Each pole of a 600 V DC breaker closes and breaks its current between two contact tips, one on a moving arm and one on a fixed plate. One design is to serve both places.
- Continuous current 125 A; short circuits up to 10 kA. The tips are pressed together with about 9 N and must not weld.
- Moving side: copper arm, 12 mm wide; the tip's centre lies 3.5 mm from the arm's end.
- Fixed side: copper plate; the tip's centre lies 3 mm from the plate's end.
- The copper faces stand parallel, 2.8 mm apart, when the tips meet.
- A steel arc runner, 1 mm thick, lies on the fixed plate. Its slot, 8.2 mm wide and 5.6 mm deep from the plate's end, surrounds the tip. The tips must touch before the arm reaches it.
- Current must pass through the whole back of the tip into the copper.
- 800,000 a year.

Silver tin oxide conducts well and resists welding under fault current better than bare copper or pure silver. Silver and the oxide do not melt together into an alloy, so the tip is pressed from powder and sintered. A back of fine silver lets it be brazed to the copper over its full area.

The tip is 8 × 5 mm. That fills the runner's slot with 0.1 mm to spare on each side and leaves 2 mm of copper on both sides of it on the arm. At 125 A the current density is 125 / 39.5 = 3.2 A/mm².

Two equal tips share the 2.8 mm between the copper faces, so each is 1.4 mm thick. The fixed one stands 0.4 mm proud of the 1 mm runner, and the tips meet first.

The outline is plain, so it presses straight through its thickness. Its corners have 0.8 mm radii, and the contact face has a 0.3 mm chamfer.

CAD program (build123d, mm):

```python
"""Contact tip."""

from build123d import *

TIP_L = 5
TIP_W = 8
TIP_T = 1.4


def poly(*points, r=0):
    with BuildSketch() as sketch:
        with BuildLine():
            Polyline(*points, close=True)
        make_face()
        if r:
            fillet(sketch.vertices(), r)
    return sketch.sketch


def rect(x0, x1, y0, y1, r=0):
    return poly((x0, y0), (x1, y0), (x1, y1), (x0, y1), r=r)


def prism(sketch, z0, z1, mode=Mode.ADD):
    extrude(sketch.moved(Pos(0, 0, z0)), z1 - z0, dir=(0, 0, 1), mode=mode)


with BuildPart() as p:
    prism(rect(-TIP_W / 2, TIP_W / 2, -TIP_L / 2, TIP_L / 2, r=0.8), 0, TIP_T)
    chamfer(p.edges().group_by(Axis.Z)[-1], 0.3)

result = p.part
```
